A lockable gas spring lifts our desk converter. Its upper eye needs two lugs, one on each side, that pass its force into a crossbar of the lift: 40,000 lugs a year.

The crossbar is a steel tube, 25 x 15 mm with 2 mm corners, and its centre is the datum. The spring's 8 mm pin lies 50 mm away, on a line turned 32 degrees from the bar's 25 mm side. That angle decides how evenly the lift works, so it must come out right without measuring. The spring's head fits between the lugs.

When locked, the spring pushes with up to 1,670 N, shared equally, on a line passing 44 mm from the datum. In the folded position the pin's line rises at 41 degrees from level; the top board is then 55 mm above the datum and the desk 56 mm below.

The angle is built into the plate. A window of 25.3 x 15.3 mm, turned 32 degrees, slides over the crossbar with 0.15 mm of play on each side, so the bar itself sets the angle. The plate is then welded round the window.

Each plate takes 835 N. Its crosswise part, 835 × 44/50 = 735 N, acts 35 mm from the window's nearest corner, where the plate is 36 mm high and 4 mm thick. That gives 25,700 / 864 = 30 MPa, so S235 is enough.

The outline tapers from 45 mm at the bar's end to 24 mm at the pin's end, with corners of 11 and 12 mm, and leaves at least 6 mm of steel round the window. Folded, it clears the board by about 9 mm. The pin hole is 8.4 mm, to allow for paint and the welding jig. A two-station die pierces and blanks it flat.

The part in OpenSCAD (millimetres):

```openscad
// Lug.

$fn = 96;

TUBE_R = 2;
ARM = 15;
BAR_W = 25;
HOLE_8 = 8.4;
LUG_ARM = 50;
LUG_ANGLE = 32;
LUG_T = 4;
LUG_PLAY = 0.15;

LUG = [[-21, -22.5], [LUG_ARM + 13, -12], [LUG_ARM + 13, 12], [-21, 22.5]];
LUG_R_WIDE = 12;    // corner radius at the wide end
LUG_R_NARROW = 11;  // corner radius at the narrow end

// slope of the long sides
taper = atan((LUG[3].y - LUG[2].y) / (LUG[2].x - LUG[3].x));

module window() {
    rotate(-LUG_ANGLE)
        offset(r = TUBE_R)
            square([BAR_W + 2 * LUG_PLAY - 2 * TUBE_R,
                    ARM + 2 * LUG_PLAY - 2 * TUBE_R], center = true);
}

// Trapezoid with each corner circle tangent to its two sides
module outline() {
    hull()
        for (side = [0, 1])
            mirror([0, side]) {
                translate([LUG[3].x + LUG_R_WIDE,
                           LUG[3].y - LUG_R_WIDE / tan((90 - taper) / 2)])
                    circle(r = LUG_R_WIDE);
                translate([LUG[2].x - LUG_R_NARROW,
                           LUG[2].y - LUG_R_NARROW / tan((90 + taper) / 2)])
                    circle(r = LUG_R_NARROW);
            }
}

linear_extrude(height = LUG_T, center = true)
    difference() {
        outline();
        translate([LUG_ARM, 0])
            circle(d = HOLE_8);
        window();
    }
```
